Please design the link that carries a wall mirror's arm from its wall joint to its elbow. Both joints have upright, parallel axes, 153 mm apart; take the wall joint's axis as x = 0.

At each end the link is joined for good into a round socket, 11.1 mm in diameter, whose inner end is 5.3 mm from that joint's axis. The joint bodies are up to 21.5 mm across. After joining, a cutter 13.2 mm across runs down the elbow's axis, through the height of the link. It must not touch the link.

Two electric leads in a 2.8 mm sleeve pass from one joint to the other inside the link and have to be drawn through.

When someone leans on the stretched arm the link bends with 9 N·m at the wall end. The air is damp, the outside is on show, and weight hangs on the wall, so keep it light. 30,000 a year.

The leads need a bore and the load needs a stiff section, so this is a tube: 11 mm outside with a 1 mm wall. Its section modulus is 72 mm³, and 9,000 N·mm / 72 = 125 MPa, about a third of the 355 MPa yield of S355. It weighs 35 g, and the 9 mm bore passes the sleeve easily.

The tube is 142.4 mm long, so its ends reach the sockets' inner ends. The 0.1 mm difference in diameter is the gap for silver brazing, which makes a slim joint without visible screws.

A square end would stand in the path of the 13.2 mm cutter. Each end is therefore coped by a 13.5 mm cylinder around the joint's axis, which leaves 0.15 mm all round. Only the elbow needs this, but with both ends alike the tube can't be fitted the wrong way round.

It is sawn, coped, brazed, then copper and nickel plated outside. The bore gets wax against rust, since plating hardly reaches it.

The model, in CadQuery:

```python
"""Lower link, drawn along z: z = 0 is its wall end, at the brief's x = 5.3, and the joints' axes run along the program's x."""

import cadquery as cq

LOWER_REACH = 153
LINK_D = 11
LINK_WALL = 1
TUBE_SEAT = 5.3
NOTCH_D = 13.5


def ring(outside, bore, height):
    return cq.Workplane("XY").circle(outside / 2).circle(bore / 2).extrude(height)


def notch(z):
    """The cylinder that copes an end of the tube, around the joint's axis, which crosses the tube's centre line at z."""
    return (
        cq.Workplane("YZ", origin=(0, 0, z))
        .circle(NOTCH_D / 2)
        .extrude(LINK_D, both=True)
    )


reach = LOWER_REACH

result = (
    ring(LINK_D, LINK_D - 2 * LINK_WALL, reach - 2 * TUBE_SEAT)
    .cut(notch(-TUBE_SEAT))
    .cut(notch(reach - TUBE_SEAT))
)
```
